Rear skin of one section of an indoor motor control centre that stands against a wall. It closes the section from base to roof and carries the rear edge of the top plate.

Datum: bottom middle of the plate's inner face; x sideways, y to the rear, z up, in mm.
- Sections stand at 508 pitch, each with its own skin.
- It lies on the side plates' rear flanges, x 229 to 254 on either side. No. 10 screws at x ±237, z 68 to 2,218 in steps of 430.
- Base bolt heads, 13 across and 4.8 high, stand on those flanges at x ±237, z 26.
- The top plate lies on z 2,284.5, with No. 10 screws at x ±90, y −13.5.
- Roof angles fill the upper corners outside x ±222, up to y −11.5.
- At most 15 kg, for one person to lift.
- 2,000 a year.

The plate carries little but the roof's rear edge, so weight sets the sheet. In 1.5 mm DC01 it comes to about 14 kg; 2 mm would make it 18. It is laser-cut, bent once, given two weld nuts and painted.

It is 507 mm wide, which leaves 1 mm between neighbours at 508 pitch. Twelve 5.5 mm holes match the screws in the side flanges. Two 16 mm holes near the foot clear the 13 mm base bolt heads, so that the plate lies flat over them.

At the top, a flange turns 25 mm toward the front and takes the top plate's two screws. They pass through 5.5 mm holes into #10-32 weld nuts on its underside, which are bought and not drawn here. It is 438 mm wide and so keeps 3 mm from each roof angle; at full width it would run into them. Outside the flange the sheet stays flat and rises to the same height, which closes the corners. Gaps of 3 mm part it from the bend.

The model, in build123d:

```python
"""Back plate. Origin at the foot of its inner face, in the middle; its top flange carries the top plate."""

from math import acos, tan
from build123d import *

WIDTH, DEPTH, HEIGHT = 508, 381, 2286
CENTRE, MID = WIDTH / 2, HEIGHT / 2
SHEET, THIN = 2, 1.5
RELIEF = 3
PLAY = 0.5
CLEAR_10 = 5.5
SIDE_TOP = HEIGHT - THIN
SIDE_REAR = DEPTH - THIN
REAR_FLANGE = 25
TOP_ANGLE = (30, 20)
EDGE_SCREW_X, ANGLE_SCREW_Z, HEAD_ROOM = 17, 26, 16
SKIN_WIDTH = WIDTH - 2 * PLAY
BACK_SCREW_PITCH = 430
BACK_SCREW_Z = [MID + BACK_SCREW_PITCH * (k - 2.5) for k in range(6)]
TOP_REAR_HOLES = [(CENTRE + dx, DEPTH - 15) for dx in (-90, 90)]


def both(x):
    """A distance from either side of a section."""
    return x, WIDTH - x


def at_x(x):
    """Sketch plane (y, z) that extrudes to the right."""
    return Plane.YZ.offset(x)


def at_y(y):
    """Sketch plane (x, z) that extrudes to the front."""
    return Plane.XZ.offset(-y)


def at_z(z):
    """Sketch plane (x, y) that extrudes upward."""
    return Plane.XY.offset(z)


def circles(plane, d, places):
    with BuildSketch(plane) as sketch:
        with Locations(*places):
            Circle(d / 2)
    return sketch.sketch


def spans(plane, *boxes, r=0):
    """Rectangles given by their edges: u0, u1, v0, v1."""
    with BuildSketch(plane) as sketch:
        for u0, u1, v0, v1 in boxes:
            size = abs(u1 - u0), abs(v1 - v0)
            with Locations(((u0 + u1) / 2, (v0 + v1) / 2)):
                RectangleRounded(*size, r) if r else Rectangle(*size)
    return sketch.sketch


def folded(plane, t, points, radii=None):
    """Section of a bent sheet whose middle runs through the points; inside radii are one thickness unless given."""
    points = [Vector(*p) for p in points]
    ways = [(b - a).normalized() for a, b in zip(points, points[1:])]
    lefts = [Vector(-way.Y, way.X) for way in ways]
    with BuildSketch(plane) as sketch:
        with BuildLine():
            for side in (-t / 2, t / 2):
                last = points[0] + lefts[0] * side
                for k, r in enumerate(radii or [t] * (len(points) - 2)):
                    half = acos(ways[k].dot(ways[k + 1])) / 2
                    setback = (r + t / 2) * tan(half)
                    start = points[k + 1] - ways[k] * setback + lefts[k] * side
                    crown = points[k + 1] + (ways[k + 1] - ways[k]).normalized() * setback * tan(half / 2)
                    if (start - last).length > 1e-6:
                        Line(last, start)
                    last = points[k + 1] + ways[k + 1] * setback + lefts[k + 1] * side
                    ThreePointArc(start, crown + (lefts[k] + lefts[k + 1]).normalized() * side, last)
                Line(last, points[-1] + lefts[-1] * side)
            for k in (0, -1):
                Line(points[k] - lefts[k] * t / 2, points[k] + lefts[k] * t / 2)
        make_face()
    return sketch.sketch


def cut(sketch, depth, taper=0):
    extrude(sketch, amount=depth, taper=taper, mode=Mode.SUBTRACT)


t, m = THIN, THIN / 2
half, start = CENTRE - SHEET - TOP_ANGLE[0] - RELIEF, SIDE_TOP - 3 * THIN
with BuildPart() as plate:
    extrude(spans(at_y(t), (-SKIN_WIDTH / 2, SKIN_WIDTH / 2, 0, SIDE_TOP)), amount=t)
    cut(spans(at_y(t), (-half - RELIEF, half + RELIEF, start, SIDE_TOP)), t)
    extrude(folded(at_x(0), t, [(m, start), (m, SIDE_TOP - m), (t - REAR_FLANGE, SIDE_TOP - m)]), amount=half, both=True)
    cut(circles(at_y(t), CLEAR_10, [(x - CENTRE, z) for x in both(EDGE_SCREW_X) for z in BACK_SCREW_Z]), t)
    cut(circles(at_y(t), HEAD_ROOM, [(x - CENTRE, ANGLE_SCREW_Z) for x in both(EDGE_SCREW_X)]), t)
    cut(circles(at_z(SIDE_TOP - t), CLEAR_10, [(x - CENTRE, y - SIDE_REAR) for x, y in TOP_REAR_HOLES]), t)

result = plate.part
```
